This part hangs a robot's forearm from its elbow shaft. Depths are measured down from the lower bearing's inner ring, 30 mm bore. The 30 mm shaft ends at 4 mm, with four M3 threads on an 11.25 mm radius and leads coming out of its 15 mm bore. The upper arm's round underside, 78 mm across with a 39 mm opening under the bearing, is at 1.5 mm and doesn't turn with it. The forearm's top is at 25 mm; M3 screws come up through it on a 31 mm radius, at 75, 150, 210 and 285 degrees from the forearm's direction, with 3 mm dowels at 112.5 and 247.5. The forearm's cover stands round the part up to 8.3 mm, with an opening 69.8 mm across. A 30 x 36 mm circuit board sits centrally in the forearm; its leads and a spare turn need 13 mm above that top, and a way out along the forearm. A caught finger pulls down with 136 N, 389 mm from the axis. One per robot, 150 a year, indoors.

The joint is round and must run true, so I turn the part from aluminium bar and mill only the leads' way out.

It is a cup, open downward. The 55 mm bore clears the board's corners and leaves 15 mm of height for leads and the spare turn. A notch 44 mm wide and 12 mm high lets them out toward the forearm. The wall is 7 mm thick, for the four M3 threads and two dowels.

On top, a boss 33.6 mm across touches only the bearing's inner ring and centres on the shaft. Four screws pass up through the 6 mm floor into the shaft. The caught finger tips the boss about its edge with 136 N x 0.406 m = 55 N m, which puts about 1 kN on each of the two far screws; an M3 of class 8.8 bears 2.9 kN. The rim is 78 mm across, flush with the arm, and turns 1 mm below it. Under the rim the cup is 69 mm across, and stands in the cover's opening with 0.4 mm all round.

CAD program (CadQuery, mm):

```python
"""Elbow collar, as it stands: z runs up the elbow axis from the forearm's underside, so the bearing's inner ring is at z = 43; x points along the forearm."""

import math
import cadquery as cq

PITCH = {2: 0.4, 2.5: 0.45, 3: 0.5, 4: 0.7, 5: 0.8, 6: 1, 8: 1}  # M8 is the fine thread
CLEAR = {2: 2.4, 2.5: 2.9, 3: 3.4, 4: 4.5, 5: 5.5, 6: 6.6}  # ISO 273 medium
LEAD_IN = 0.4
PRESS = 0.02


def polar(r, angles, centre=(0, 0)):
    return [(centre[0] + r * math.cos(math.radians(a)), centre[1] + r * math.sin(math.radians(a))) for a in angles]


ARM_Z = 566
FORE_Z = 559
COLLAR_R = 39
FRAME_Z = (34.5, 66)
ELBOW_SHAFT_Z = (32, 70)
ELBOW_SCREWS = polar(11.25, (45, 135, 225, 315))
ELBOW_LIP = 1.5
HUB_Z = (18, 35, 41)
HUB_R = 34.5
HUB_BORE_R = 27.5
HUB_SCREWS, HUB_DOWELS = polar(31, (75, 150, 210, 285)), polar(31, (112.5, 247.5))


def holes(level, points, d, depth):
    """Cutters for holes that run up from that level."""
    return cq.Workplane("XY", origin=(0, 0, level)).pushPoints(points).circle(d / 2).extrude(depth)


def tapped(level, points, d, depth, blind=False):
    cutters = holes(level, points, d, depth)
    if blind:
        cutters = cutters.union(holes(level, points, round(d - PITCH[d], 2), depth + 3 * PITCH[d]))
    return cutters


HUB_BOSS = FRAME_Z[0] + ELBOW_LIP + ARM_Z - FORE_Z  # bears on the lower inner ring
HUB_SEAT, HUB_CEILING = ELBOW_SHAFT_Z[0] + ARM_Z - FORE_Z, 33
HUB_PROFILE = [(HUB_BORE_R, HUB_Z[0]), (HUB_R - LEAD_IN, HUB_Z[0]), (HUB_R, HUB_Z[0] + LEAD_IN), (HUB_R, HUB_Z[1]), (COLLAR_R, HUB_Z[1]),
               (COLLAR_R, HUB_Z[2] - 1), (COLLAR_R - 0.5, HUB_Z[2] - 0.5), (16.8, HUB_Z[2] - 0.5), (16.8, HUB_BOSS), (15.015 + LEAD_IN, HUB_BOSS),
               (15.015, HUB_BOSS - LEAD_IN), (15.015, HUB_SEAT), (8, HUB_SEAT), (8, HUB_CEILING), (HUB_BORE_R, HUB_CEILING)]
HUB_NOTCH = (22, 30)  # half width and top of the cables' way out

notch = cq.Workplane("XY", origin=(0, 0, HUB_Z[0])).box(40, 2 * HUB_NOTCH[0], HUB_NOTCH[1] - HUB_Z[0], centered=(False, True, False))

result = (
    cq.Workplane("XZ")
    .polyline(HUB_PROFILE)
    .close()
    .revolve(360, (0, 0, 0), (0, 1, 0))
    .cut(notch)
    .cut(holes(HUB_CEILING, ELBOW_SCREWS, CLEAR[3], HUB_SEAT - HUB_CEILING))
    .cut(tapped(HUB_Z[0], HUB_SCREWS, 3, 8, blind=True))
    .cut(holes(HUB_Z[0], HUB_DOWELS, 3 + PRESS, 5.5))
)
```
